The horizontal arm of a palletizing robot has two parallel steel tubes, each 50 wide, 80 high and 2,040 mm long. They run from an upright root plate to a tip plate. Design the pieces that stiffen the arm along its two outer faces, 120 a year.

Datum: the root plate's face and the tubes' top.
- The root plate reaches from 133 mm above the datum to 222 mm below it.
- The tip plate is 100 mm high, flush with the tubes' top.
- A trolley with its load, 81 kg in all, hangs up to 1,863 mm from the root.
- The trolley's rail blocks run under the tubes, and come within 3 mm of the tubes' outer faces.
- Weight at the tip slows the robot's turning.

Bending grows towards the root, where 81 kg gives 795 N x 1.863 m = 1.48 kN m. The plate is therefore deepest there: 355 mm high at the root plate, tapering to 100 mm within the first 288 mm above and 258 mm below. At the root the two plates alone see about 7 MPa from this load, so the tubes' end welds are relieved. The height falls much faster than the moment, which is still 795 N x 1.575 m = 1.25 kN m where the upper taper ends. There the two plates, 100 mm high, would see 75 MPa if they carried it alone, under a third of the 235 MPa yield, and the tubes share it.

Along the rest, each plate is flush with the tubes' top and hangs 20 mm below them. That matches the tip plate, adds depth to the section and partly shields the rails from dust. Lying flat against the tubes' outer faces, it leaves the blocks' 3 mm free.

A thickness of 5 mm in S235 welds well to tube and keeps the tip light. One laser-cut outline without bends or holes serves both sides of the arm.

The part in FreeCAD (millimetres):

```python
"""Arm side."""

import FreeCAD as App
import Part
from FreeCAD import Vector

RAIL_30 = dict(w=28, h=26, waist=20.5, pitch=80, screw=8, head=14, sink=12, top=45, gap=6, block_w=60, block_l=97.4, steel_l=70, bx=40, by=40, deep=10)
COLUMN_X = 200
FACE = -COLUMN_X / 2
PAD_T = 12
CARRIAGE_X = FACE - PAD_T - RAIL_30["top"]
CARRIAGE_TOP = 1598
CARRIAGE_T = 20
ROOT_T = 15
ROOT_Z = 1243
ROOT_X = CARRIAGE_X - CARRIAGE_T - ROOT_T
ARM_TIP = -2240
ARM_TOP = 1465
ARM_H = 100
SKIN_T = 5
TIP_T = 8
UPPER_GUSSET, LOWER_GUSSET = -480, -450


def outline(*points):
    return Part.Face(Part.makePolygon([Vector(x, y, 0) for x, y in points + points[:1]]))


tip = ARM_TIP + TIP_T - ROOT_X
profile = outline((0, CARRIAGE_TOP - ARM_TOP), (UPPER_GUSSET - ROOT_X, 0), (tip, 0), (tip, -ARM_H), (LOWER_GUSSET - ROOT_X, -ARM_H), (0, ROOT_Z - ARM_TOP))
p = profile.extrude(Vector(0, 0, SKIN_T))

result = p
Part.show(result)
```
